An alternator on a mower's deck slides outward to tighten its belt, drawn by an M10 bolt that is fixed in the slide, and this piece is what the bolt's nut pulls against. The bolt runs 20.7 mm above a 6.35 mm steel plate; counted outward from the slide's furthest position, the plate goes on for 22.8 mm, and the alternator passes overhead 50 mm above it. The belt pulls with about 350 N, but a heavy hand on the spanner, 200 N at 200 mm, puts 40 N·m on the nut and can make 40 / (0.2 × 0.010) = 20 kN once the slide is at the end of its travel. One per machine, 500 a year, under a hot engine with dust and vibration.

For the spanner and not the belt, the lug must stand 20 kN at 20.7 mm, which without a stop is 414 N·m at its foot. I cut it from 9.53 mm S235 plate, 50 mm wide at the weld: 414,000 / (50 × 9.53² / 6) = 547 MPa. That is 2.3 times the 235 MPa at which S235 yields, so by itself the lug would bend under a heavy hand; it yields at 8.6 kN, or 17 N·m on the nut. That is why a 4 mm S235 ring, 24 mm across with an 18 mm bore, is welded round the hole on the side that faces the slide. The slide stops against the ring, and the 20 kN runs straight from the bolt's head through slide, ring and lug to the nut, without bending the lug. It presses on the ring with 20,000 / (π / 4 × (24² − 18²)) = 101 MPa. The bore is wider than the hole because the bolt's square neck stands 1.2 mm out of the slide: 14.1 mm across its corners and 3 mm of play in the hole make 17.1 mm. The slots for the alternator's bolts, in the plate and the deck under it, would end the slide's travel only 0.5 mm after the ring does. A lug welded further out than that would still be bent, so I ask the designer of plate and deck to make the slots 2 mm longer at their outer ends. Short of that stop the lug holds only the belt: 350 × 20.7 / (50 × 9.53² / 6) = 9.6 MPa. The belt is tensioned by its deflection and not by the nut's torque, and the manual must have the alternator's own bolts slackened first, as against tight ones a heavy hand can still bend the lug.

It stands 4.2 mm beyond the slide's last position, which gives the ring room with 0.2 mm to spare, and leaves 9 mm of plate behind it for the outer weld. Towards the top it narrows to 24 mm, as the moment falls off above the foot. At 35.7 mm high it passes 14 mm under the alternator.

The hole is 13 mm for the M10 bolt. That play takes up the error of a welded lug, so the bolt isn't bent when it is drawn tight. The laser cuts the hole with the outline, and the ring from 4 mm sheet, and nothing needs machining.

CAD program (OpenSCAD, mm):

```openscad
// Draw lug. A nut behind it draws the alternator back, until the slide stops against its ring

$fn = 96;
eps = 0.01;

HEAVY = 6.35;
SLAB = 9.53;
CLEAR_12 = 13;  // M12 screw clearance hole
DECK_Z = 205;
BELT_Z = 232;
ENGINE_PLATE_Z = DECK_Z + HEAVY;
DRAW_Z = BELT_Z - ENGINE_PLATE_Z;
STOP_RING = [24, 18, 4];  // outside, bore, thickness; the bore clears the corners of the bolt's square neck

module plate() {
    linear_extrude(SLAB)
        difference() {
            polygon([[-25, 0], [25, 0], [12, DRAW_Z + 15], [-12, DRAW_Z + 15]]);
            translate([0, DRAW_Z])
                circle(d = CLEAR_12);
        }
}

// the ring, welded on the side that faces the slide
module stop_ring() {
    translate([0, DRAW_Z, -STOP_RING[2]])
        linear_extrude(STOP_RING[2] + eps)
            difference() {
                circle(d = STOP_RING[0]);
                circle(d = STOP_RING[1]);
            }
}

rotate([90, 0, 90])
    union() {
        plate();
        stop_ring();
    }
```
